This cover closes the nose of a robotic mower's shell, guides two dock tongues in and keeps feet from blades that start at x = 225. Positions are in mm from the ground under the rear axle, x forward. The shell's opening is 236 wide at the ground and 180 at z = 133; its outer surface runs from x = 357 at z = 22 to 350 at z = 133. Its posts have screw faces at z = 131.4 (x = 316, y = ±24 and ±62) and z = 75 (x = 321.5, y = ±108.5). Beyond y = ±105 and below z = 71 the shell keeps the inner half of its 3.2 wall. Tongues arrive at y = ±26, z = 110; charging parts begin behind x = 324; they are fixed to the chassis, over which the shell floats 4 mm each way. Grass must pass at the foot. Loads are 200 N rearward at z = 70 and 49 N forward. It lives in sun and rain; 30,000 a year.

The cover must be open to grass and tongues yet closed to feet. I mould it in ASA, which stands sunlight, with a 3.2 mm wall.

Eleven grooves, 6.6 mm wide and 19.7 mm apart, form a comb. Their backs are open only up to z = 35, where grass passes. The groove walls also stiffen the face against the 200 N push.

Each funnel narrows to 50 × 23 mm at x = 329, which leaves 5 mm to the charging parts, 1 mm more than the shell's float. A 1.2 mm land gives the throat a blunt edge.

The lower corners are thinned to lie over the shell's half wall, which backs them up in a knock. Four forked tabs take the upper screws. Two ears, 2.6 mm thick, reach behind the shell over the laps and hold the comb against the forward pull.

The mould opens forward. The feet of the comb's walls lean by 4°, so that cavity and core can shut there without rubbing. The ears' round screw holes stand upright, across this draw, so the mould needs a slide to core each of them.

CAD program (build123d, mm):

```python
"""Front cover."""

import math
from itertools import accumulate
from build123d import *

def oblong(x0, x1, y0, y1, radius=0):
    return [(x0, y0, radius), (x1, y0, radius), (x1, y1, radius), (x0, y1, radius)]


def paired(*points):
    """Each point on the right side and on the left."""
    return [(x, side * y) for x, y in points for side in SIDES]


SIDES = (-1, 1)
WALL = 3.2
DRAFT, LEAST_DRAFT = 1, 0.6
SHUT_OFF = 4  # lean of the edges along which a mould's cavity and core shut on each other
THIN_COVE = 1.2
PILOT_D = 3.2
CLEAR_D = 4.4
HEM_Z = 22
HULL = (
    [(x, y, HEM_Z) for x, y in ((-138, 0), (-136, 52), (-129, 98), (-117, 125), (-96, 140), (-30, 149), (40, 155), (110, 160), (170, 164), (232, 171), (269, 175), (291, 173), (307, 161), (321, 140), (338, 104), (352, 57), (357, 0))],
    [(-135, 0, 130), (-133, 51, 130), (-126, 96, 132), (-114, 122, 136), (-93, 135, 140), (-30, 141, 150), (40, 146, 156), (110, 150, 158), (170, 153, 148), (232, 163, 115), (267, 168, 93), (288, 168, 78), (305, 154, 70), (319, 132, 68), (336, 97, 68), (350, 53, 68), (354.5, 0, 68)],
    [(-133, 0, 150), (-131, 50, 150), (-123, 95, 152), (-111, 119, 155), (-91, 132, 158), (-30, 138, 166), (40, 144, 170), (110, 149, 171), (170, 152, 159), (232, 157, 127), (266, 159, 109), (287, 158, 97), (304, 147, 88), (318, 127, 86), (335, 93, 86), (349, 51, 86), (353.5, 0, 86)],
    [(-108, 0, 230), (-106, 46, 228), (-100, 82, 224), (-92, 103, 223), (-78, 116, 224), (-30, 123, 227), (40, 132, 226), (110, 143, 211), (170, 147, 190), (230, 142, 168), (264, 137, 159), (284, 132, 154), (301, 122, 150), (315, 107, 145), (332, 81, 137), (346, 44, 133), (350, 0, 133)],
    [(-94, 0, 252), (-92, 41, 250), (-87, 74, 246), (-80, 92, 244), (-70, 104, 245), (-28, 110, 248), (40, 117, 247), (108, 125, 231), (167, 128, 210), (226, 125, 189), (259, 121, 181), (277, 117, 176), (292, 109, 172), (304, 96, 167), (319, 73, 159), (331, 40, 156), (335, 0, 156)],
)
NOSE_OPENING = [(118, 0, 0), (107, 62, 200), (90, 133, 24)]  # the left half: y, z, corner radius
SEAM = 0.4
PORT_THROAT_X, PORT_MOUTH_X, PORT_SWEEP, PORT_WALL, PORT_LAND = 329, 360, 0.16, 2.4, 1.2
PORT_THROAT = [(6, 98, 3), (56, 98, 6), (56, 121, 6), (6, 121, 3)]  # y, z, corner radius
PORT_MOUTH = [(2.2, 83, 3), (104, 84, 26), (94, 132, 16), (2.2, 131, 3)]
SLOT_COUNT, SLOT_PITCH, SLOT_W, SLOT_TOP, SLOT_OPEN, SLOT_DEPTH = 11, 19.7, 6.6, 57, 35, 10
SLOT_WALL, SLOT_BACK_WALL, SLOT_COVE = 1.8, 2, 1
NOSE_X, NOSE_CURVE = 356, 0.0017  # the nose falls back by this times y squared
LAP_Y = 105
LAP_TOP = 71
FRONT_TABS, FRONT_TAB_Z = paired((316, 24), (316, 62)), 131.4
FRONT_EARS, FRONT_EAR_Z, FRONT_EAR_T, FRONT_EAR_HOLE = paired((321.5, 108.5)), 75, 2.6, 3.4
FRONT_EAR_BACK = 316.5
FRONT_EAR_SPAN = (88, 114)


def slope(degrees):
    return math.tan(math.radians(degrees))


def outline(corners, inset=0):
    """A flat face through corners (x, y) or (x, y, radius), moved inward by inset."""
    points = [Vector(c[0], c[1]) for c in corners]
    radii = [c[2] if len(c) > 2 else 0 for c in corners]
    if sum(a.cross(b).Z for a, b in zip(points, points[1:] + points[:1])) < 0:
        points, radii = points[::-1], radii[::-1]
    spans = []
    for before, here, after, radius in zip(points[-1:] + points, points, points[1:] + points[:1], radii):
        a, b = (here - before).normalized(), (after - here).normalized()
        turn = math.atan2(a.cross(b).Z, a.dot(b))
        here = here + Vector(-a.Y - b.Y, a.X + b.X) * (inset / (1 + a.dot(b)))
        radius = max(radius - math.copysign(1, turn) * inset, 0.3) if radius else 0
        reach, bulge = radius * abs(math.tan(turn / 2)), radius * (1 / math.cos(turn / 2) - 1)
        spans.append((here - a * reach, here + (b - a).normalized() * bulge if radius else None, here + b * reach))
    edges = []
    for (start, middle, end), following in zip(spans, spans[1:] + spans[:1]):
        edges += [Edge.make_three_point_arc(start, middle, end)] if middle is not None else []
        edges.append(Edge.make_line(end, following[0]))
    return Face(Wire(edges))


def prism(corners, start, end, draft=0, plane=Plane.XY, inset=0):
    """The outline at height start over the plane, drawn to height end and narrowing on the way by the draft."""
    base = plane.offset(start) * outline(corners, inset)
    if not draft:
        return Solid.extrude(base, plane.z_dir * (end - start))
    return Solid.make_loft([base.outer_wire(), (plane.offset(end) * outline(corners, inset + abs(end - start) * slope(draft))).outer_wire()], ruled=True)


def peg(at, d, start, end, draft=0, plane=Plane.XY):
    """A round peg, d across at height start and narrowing toward height end."""
    seat = Plane(plane.from_local_coords((*at, start)), plane.x_dir, plane.z_dir * math.copysign(1, end - start))
    length = abs(end - start)
    return Solid.make_cone(d / 2, d / 2 - length * slope(draft), length, seat) if draft else Solid.make_cylinder(d / 2, length, seat)


def pilots(points, face, depth, d=PILOT_D, plane=Plane.XY):
    """Cored holes from the face to a depth that is negative downward. The deeper ones taper."""
    return [peg(at, d, face, face + depth, LEAST_DRAFT if abs(depth) > 5 else 0, plane) for at in points]


def corners_of(shape, inside, least=50):
    """The edges at which two faces turn by least degrees or more, in an inside corner or else in an outside one."""
    met = {}
    for face in shape.faces():
        for edge in face.edges():
            met.setdefault(edge, []).append((face.normal_at(edge @ 0.5), edge % 0.5))
    pairs = {edge: sides for edge, sides in met.items() if len(sides) == 2}
    return [edge for edge, ((one, way), (other, _)) in pairs.items() if one.get_angle(other) >= least and (one.cross(way).dot(other) > 0) == inside]


def panelled(lines, inset, below, above):
    """A solid with a smooth panel between each two crease lines, moved inward by inset and closed flat at heights below and above."""
    lines, across = [[Vector(p) for p in line] for line in lines], Vector(0, 1, 0)
    steps = [0, *accumulate((b - a).length ** 0.85 for a, b in zip(lines[0], lines[0][1:]))]
    moved = []
    for i, line in enumerate(lines):
        ways = [across, *((c - b).normalized() + (b - a).normalized() for a, b, c in zip(line, line[1:], line[2:])), -across]
        normals = [[(lines[k + 1][j] - lines[k][j]).cross(way).normalized() for k in (max(i - 1, 0), min(i, len(lines) - 2))] for j, way in enumerate(ways)]
        moved.append([point - (m + n) * (inset / (1 + m.dot(n))) for point, (m, n) in zip(line, normals)])
    loops = []
    for line in ([Vector(p.X, p.Y, below) for p in moved[0]], *moved, [Vector(p.X, p.Y, above) for p in moved[-1]]):
        start, end = across * (line[1].Y / steps[1]), across * (-line[-2].Y / (steps[-1] - steps[-2]))
        left = Edge.make_spline(line, [start, end], parameters=steps, scale=False)
        right = Edge.make_spline([Vector(p.X, -p.Y, p.Z) for p in line[::-1]], [end, start], parameters=[steps[-1] - s for s in steps[::-1]], scale=False)
        loops.append(Wire([left, right]))
    return Solid.make_loft(loops, ruled=True)


def nose_opening(inset=0):
    return prism([*NOSE_OPENING, *((-y, z, r) for y, z, r in NOSE_OPENING[::-1])], 322, 420, plane=Plane.YZ, inset=inset)


def nose_laps(play=0):
    """Behind the front cover's lower corners the shell keeps the inner half of its wall, which takes a knock on the comb."""
    hull = panelled(HULL, WALL / 2 - play, 5, 290)
    return [hull & prism(oblong(300, 400, side * (LAP_Y - 3 * play), side * 130), 10, LAP_TOP + 3 * play) for side in SIDES]


def port(side, grow=0):
    """A funnel that leads one of the dock's tongues in, or its wall. The opening ends in a short land, so that the throat has a blunt edge."""
    throat = [(Plane.YZ.offset(PORT_THROAT_X + x), PORT_THROAT, grow + x * slope(DRAFT)) for x in ((0,) if grow else (0, PORT_LAND))]
    mouth = Plane((PORT_MOUTH_X, 0, 0), (-side * PORT_SWEEP, 1, 0), (1, side * PORT_SWEEP, 0))
    return Solid.make_loft([(plane * outline([(side * y, z, r) for y, z, r in corners], -wider)).outer_wire() for plane, corners, wider in (*throat, (mouth, PORT_MOUTH, grow))], ruled=True)


def comb():
    """Each slot's middle and the back of its groove."""
    return [(y, NOSE_X - NOSE_CURVE * y * y - SLOT_DEPTH) for y in ((k - SLOT_COUNT // 2) * SLOT_PITCH for k in range(SLOT_COUNT))]


def slot_form(y, back, grow, cove):
    """A groove of the comb, or its wall, drawn forward from its rounded back."""
    form = prism(oblong(y - SLOT_W / 2, y + SLOT_W / 2, 0, SLOT_TOP, 1.5), back, back + 20, -DRAFT, Plane.YZ, -grow)
    return form.fillet(cove, form.faces().sort_by(Axis.X)[0].edges())


def over_hem():
    """All that lies over the feet of the comb's walls, which rise from the hem toward the back."""
    half, x, run = 150, NOSE_X - 2.5, Vector(-1, 0, slope(SHUT_OFF))
    fall = NOSE_CURVE * half**2
    edge = Edge.make_bezier((x - fall, -half, HEM_Z), (x + fall, 0, HEM_Z), (x - fall, half, HEM_Z))
    return Solid.extrude(Face.extrude(Pos(run * -20) * edge, run * 70), (0, 0, 150))


def front_tabs():
    """Four forked tabs for the screws."""
    with BuildPart() as tabs:
        add([prism(oblong(y - 5.5, y + 5.5, FRONT_TAB_Z - 2.6, FRONT_TAB_Z), x - 6, 356, -LEAST_DRAFT, Plane.YZ, 0.1) for x, y in FRONT_TABS])
        add([prism(oblong(x - 10, x + CLEAR_D / 2, y - CLEAR_D / 2, y + CLEAR_D / 2, 2), FRONT_TAB_Z - 4, FRONT_TAB_Z + 1) for x, y in FRONT_TABS], mode=Mode.SUBTRACT)
        add(panelled(HULL, WALL / 2, 5, 290), mode=Mode.INTERSECT)
    return tabs.part


def ear_section(side):
    """The section (y, z) of one of the front cover's ears, at its back."""
    return oblong(*(side * y for y in FRONT_EAR_SPAN), FRONT_EAR_Z - FRONT_EAR_T, FRONT_EAR_Z)


def ear_holes():
    return pilots(FRONT_EARS, FRONT_EAR_Z + 1, -FRONT_EAR_T - 2, FRONT_EAR_HOLE)


def front_ears():
    """Over each lap an ear reaches behind the shell's wall and is screwed to it. The two close the ring of the skirt, and hold the comb against a pull ahead."""
    with BuildPart() as ears:
        add([prism(ear_section(side), FRONT_EAR_BACK, NOSE_X, -LEAST_DRAFT, Plane.YZ, 0.08) for side in SIDES])
        add(panelled(HULL, WALL / 2, 5, 290), mode=Mode.INTERSECT)
        add(prism(oblong(300, 400, -130, 130), LAP_TOP, FRONT_EAR_Z + 1).cut(panelled(HULL, WALL + SEAM, 5, 290), nose_opening(SEAM)), mode=Mode.SUBTRACT)
        fillet(corners_of(ears.part, True), THIN_COVE)
        add(ear_holes(), mode=Mode.SUBTRACT)
    return ears.part


def front_openings():
    """Both funnels and the comb's grooves, whose backs are open at the foot."""
    gaps = [prism(oblong(y - SLOT_W / 2, y + SLOT_W / 2, 0, SLOT_OPEN, 1.8), back - SLOT_BACK_WALL, back + 2, -DRAFT, Plane.YZ, 0.3) for y, back in comb()]
    return [*map(port, SIDES), *(slot_form(y, back, 0, SLOT_COVE) for y, back in comb()), *gaps]


walls = [port(side, PORT_WALL) for side in SIDES] + [slot_form(y, back - SLOT_BACK_WALL, SLOT_WALL, SLOT_WALL) for y, back in comb()]
with BuildPart() as hollow:
    add(panelled(HULL, WALL, 5, 286) & prism(oblong(300, 400, -200, 200), 15, 200))
    add(walls, mode=Mode.SUBTRACT)
    fillet([edge for edge in corners_of(hollow.part, False, 30) if (edge @ 0.5).X > 320 and 16 < (edge @ 0.5).Z < 131], SLOT_COVE)
with BuildPart() as cover:
    add((panelled(HULL, 0, 5, 290) & nose_opening(SEAM)).split(Plane.XY.offset(HEM_Z)))
    add(over_hem(), mode=Mode.INTERSECT)
    add(hollow.part, mode=Mode.SUBTRACT)
    add(nose_laps(0.1), mode=Mode.SUBTRACT)
    add(front_tabs())
    add(front_ears())
    add(front_openings(), mode=Mode.SUBTRACT)

result = cover.part
```
